In a relay's power stage, one thyristor's gate must be connected to a pad on the far side of another thyristor's current strap, at a works without a clean room for bonded wires. Measured from the gate's centre and the chip's top face, the pad's solder point lies 15.7 mm down the ceramic, 1.3 mm to the side and 0.4 mm lower; the chip ends 1.15 mm down from the gate, and its own strap starts 1.5 mm up from it. The other strap crosses the way from 3.8 to 9.4 mm down, is 0.6 mm high there and arches to 1.6 mm beside it; it is at mains voltage to the lead and needs 1.5 mm of gel between them, the gel's surface is 3.2 mm up, and 50,000 leads are needed a year.

Without a clean room the gate gets a soldered lead: a copper strip, 1 x 0.3 mm, notched and bent in a progressive die. It forms a bridge on two flat feet.

The height follows from the strap below. The lead's underside runs 2.3 mm above the chip, which leaves 1.7 mm over the strap's flat part and 1.6 mm to its arch. The lead's top is at 2.6 mm, so about 0.6 mm of gel still covers it.

The leg at the pad is 0.4 mm longer than the leg at the gate, because the pad lies that much lower. At the gate, the leg stands just inside the chip's edge, and the foot points back 0.7 mm, well short of the chip's own strap. Seen from above, the lead is straight and lies at about 5° to the chip's sides, so all four bends run square across a plain strip.

CAD program (FreeCAD, mm):

```python
"""Long gate lead."""

import math
import FreeCAD as App
import Part
from FreeCAD import Vector

CERAMIC = (16.8, 31, 0.63)
MARGIN = 1
LAND_GAP = 1.5
GATE_GAP = 0.5
BACKING = (CERAMIC[0] - 2 * MARGIN, CERAMIC[1] - 2 * MARGIN)
CHIP_T = 0.4
CHIP_SEAT = 9.4
GATE_OFFSET = 3.3
CHIP_X, LAND_W = (BACKING[0] - CHIP_SEAT) / 2, BACKING[0] - CHIP_SEAT - LAND_GAP
CHIPS = [(-CHIP_X, -1.1), (CHIP_X, 9.8)]
GATE_PAD = ((BACKING[0] - LAND_GAP) / 2 - LAND_W - GATE_GAP, 7.2)
GATE_PAD_X = (GATE_PAD[0] + LAND_GAP) / 2
LEAD_W, LEAD_T, LEAD_R, LEAD_FOOT, LEAD_RISES = 1, 0.3, 0.3, (-0.7, 0.9), (1.2, 2.3)
GATES = [(GATE_OFFSET - CHIP_X, CHIPS[0][1] - GATE_OFFSET), (CHIP_X - GATE_OFFSET, CHIPS[1][1] - GATE_OFFSET)]
LEAD_ENDS = [(side * GATE_PAD_X, -9.2) for side in (1, -1)]


def bent_edge(points, offset, radius):
    """One long edge of the strip, offset to the left of its centre line in the YZ plane."""
    normal = Vector(1, 0, 0)
    edges = []
    first = points[0] + normal.cross((points[1] - points[0]).normalize()) * offset
    last = points[-1] + normal.cross((points[-1] - points[-2]).normalize()) * offset
    start = first
    for before, corner, after in zip(points, points[1:], points[2:]):
        a = (corner - before).normalize()
        b = (after - corner).normalize()
        inward = (b - a).normalize()
        half_turn = a.getAngle(b) / 2
        setback = radius * math.tan(half_turn)
        centre = corner + inward * (radius / math.cos(half_turn))
        arc_start = corner - a * setback + normal.cross(a) * offset
        arc_end = corner + b * setback + normal.cross(b) * offset
        arc_middle = centre - inward * (arc_start - centre).Length
        edges.append(Part.makeLine(start, arc_start))
        edges.append(Part.Arc(arc_start, arc_middle, arc_end).toShape())
        start = arc_end
    edges.append(Part.makeLine(start, last))
    return edges, first, last


def bent_section(path, thickness, radius):
    """The edge view of a strip that is bent along a centre line."""
    points = [Vector(0, y, z) for y, z in path]
    left, left_first, left_last = bent_edge(points, thickness / 2, radius + thickness / 2)
    right, right_first, right_last = bent_edge(points, -thickness / 2, radius + thickness / 2)
    outline = left + [Part.makeLine(left_last, right_last)] + right[::-1] + [Part.makeLine(right_first, left_first)]
    return Part.Face(Part.Wire(outline))


def gate_path(chip):
    """A bridge on two flat feet, from the chip's gate to its pad on the substrate."""
    run, rise, (toe, heel) = math.dist(GATES[chip], LEAD_ENDS[chip]), LEAD_RISES[chip], LEAD_FOOT
    underside = [(toe, 0), (heel, 0), (heel, rise), (run - heel, rise), (run - heel, -CHIP_T), (run - toe, -CHIP_T)]
    return [(y, z + LEAD_T / 2) for y, z in underside]


path = gate_path(1)
width = LEAD_W
thickness = LEAD_T
radius = LEAD_R

section = bent_section(path, thickness, radius)
strip = section.translated(Vector(-width / 2, 0, 0)).extrude(Vector(width, 0, 0))

result = strip
Part.show(result)
```
